Passes a robot joint's torque from its bearing into the next link. Depths count from the face toward the joint.

- Bearing's inner ring: 50 mm across, ends 1 mm below that face. Six M5 threads on a 40 mm circle, at 0, 60, 120 degrees and so on, for M5 x 12 screws of class 12.9, tightened to about 10 kN.
- Next link: socket of 81 mm bore, 11 mm deep, its mouth level with the face. Six radial M3 x 10 screws, 4 mm deep, at 20, 90, 150, 210, 270 and 340 degrees, reach 6.5 mm in from the bore.
- A ground steel tube, 8 mm outside and 7 mm bore, stands on the axis toward the joint. This part alone holds it; leads run through it.
- Torque: 80 N m at worst, both ways.
- 400 a year; 10 to 40 °C.

Screw pressure picks the alloy. To carry 80 N m by friction of 0.15, each M5 needs 80 / (6 × 0.15 × 0.02) = 4.4 kN, and it is tightened to 10. Under its head that is about 300 MPa, more than 6061 bears without yielding. 7075 does.

The body is a disc 80.96 mm across and 11 mm thick, so it fills the socket with 0.04 mm of play. A recess 1 mm deep centres it on the bearing ring. Counterbores of 9.5 mm leave a 4.5 mm web under the heads and sink them by 0.5 mm. The screws then have 7.5 mm of thread in the ring.

The tube's seat is reamed to 7.98 mm and runs 9 mm deep onto a stop, which is long enough to hold the tube square. The hole beyond is 7 mm, like the tube's bore.

I turn it, mill the counterbores and drill the radial threads in a jig.

The part in CadQuery (millimetres):

```python
"""Large output flange."""

import cadquery as cq

PITCH = {1.6: 0.35, 2: 0.4, 2.5: 0.45, 3: 0.5, 4: 0.7, 5: 0.8, 6: 1}
CLEAR = {1.6: 1.8, 2: 2.4, 2.5: 2.9, 3: 3.4, 4: 4.5, 5: 5.5, 6: 6.6}
HEAD = {1.6: 3, 2: 3.8, 2.5: 4.5, 3: 5.5, 4: 7, 5: 8.5, 6: 10}  # ISO 4762
DRILL_POINT = 0.3  # length of a 118 degree point, times the drill
SLIP = 0.04  # play of a shaft that slides into its seat

barrel = 90
band = 8
spigot = 81  # coupling under the band
radial_screw = 3
race_d = 50
flange_circle = 40
flange_screw = 5
plug = band + 3  # depth of a coupling

RING_OF_SIX = (20, 90, 150, 210, 270, 340)  # two of a coupling's screws stand closer, so that it fits one way only
BAND_SEAT = 1
WIRE_TUBE_D = 8
WIRE_TUBE_BORE = 7
WIRE_TUBE_STOP = 1
WIRE_TUBE_FIT = 0.02
RACE_PILOT, FLANGE_WEB, HEAD_ROOM = 1, 4.5, 1
radial_length = 10


def output_flange_section():
    """The wire tube's reamed seat runs nearly through it, and ends on a stop."""
    r, race = (spigot - SLIP) / 2, (race_d + SLIP) / 2
    tube, bore = (WIRE_TUBE_D - WIRE_TUBE_FIT) / 2, WIRE_TUBE_BORE / 2
    stop = WIRE_TUBE_STOP - plug
    return [
        (bore, -plug + 0.5), (bore + 0.5, -plug),
        (r - 0.6, -plug), (r, -plug + 0.6),
        (r, -0.3), (r - 0.3, 0),
        (race + 0.3, 0), (race, -0.3),
        (race, -RACE_PILOT),
        (tube + 0.3, -RACE_PILOT), (tube, -RACE_PILOT - 0.3),
        (tube, stop), (bore, stop),
    ]


def spigot_bore():
    """A tapped hole that runs inward along x."""
    pitch = PITCH[radial_screw]
    drill_r = (radial_screw - pitch) / 2
    mouth, z = spigot / 2, -band / 2
    depth = radial_length - (barrel / 2 - BAND_SEAT - spigot / 2) + 1.2
    thread_end = mouth - depth
    drill_end = thread_end - 1.5 * pitch
    return (
        cq.Workplane("XZ")
        .polyline([
            (mouth + 0.3, z),
            (mouth + 0.3, z + radial_screw / 2),
            (thread_end, z + radial_screw / 2),
            (thread_end, z + drill_r),
            (drill_end, z + drill_r),
            (drill_end - DRILL_POINT * 2 * drill_r, z),
        ])
        .close()
        .revolve(360, (0, z, 0), (1, z, 0))
    )


flange = cq.Workplane("XZ").polyline(output_flange_section()).close().revolve(360, (0, 0, 0), (0, 1, 0))

screws = cq.Workplane("XY", origin=(0, 0, -plug)).polarArray(flange_circle / 2, 0, 360, 6)
heads = screws.circle((HEAD[flange_screw] + HEAD_ROOM) / 2).extrude(plug - RACE_PILOT - FLANGE_WEB)
shanks = screws.circle(CLEAR[flange_screw] / 2).extrude(plug)
flange = flange.cut(heads).cut(shanks)

for angle in RING_OF_SIX:
    flange = flange.cut(spigot_bore().rotate((0, 0, 0), (0, 0, 1), angle))

result = flange
```
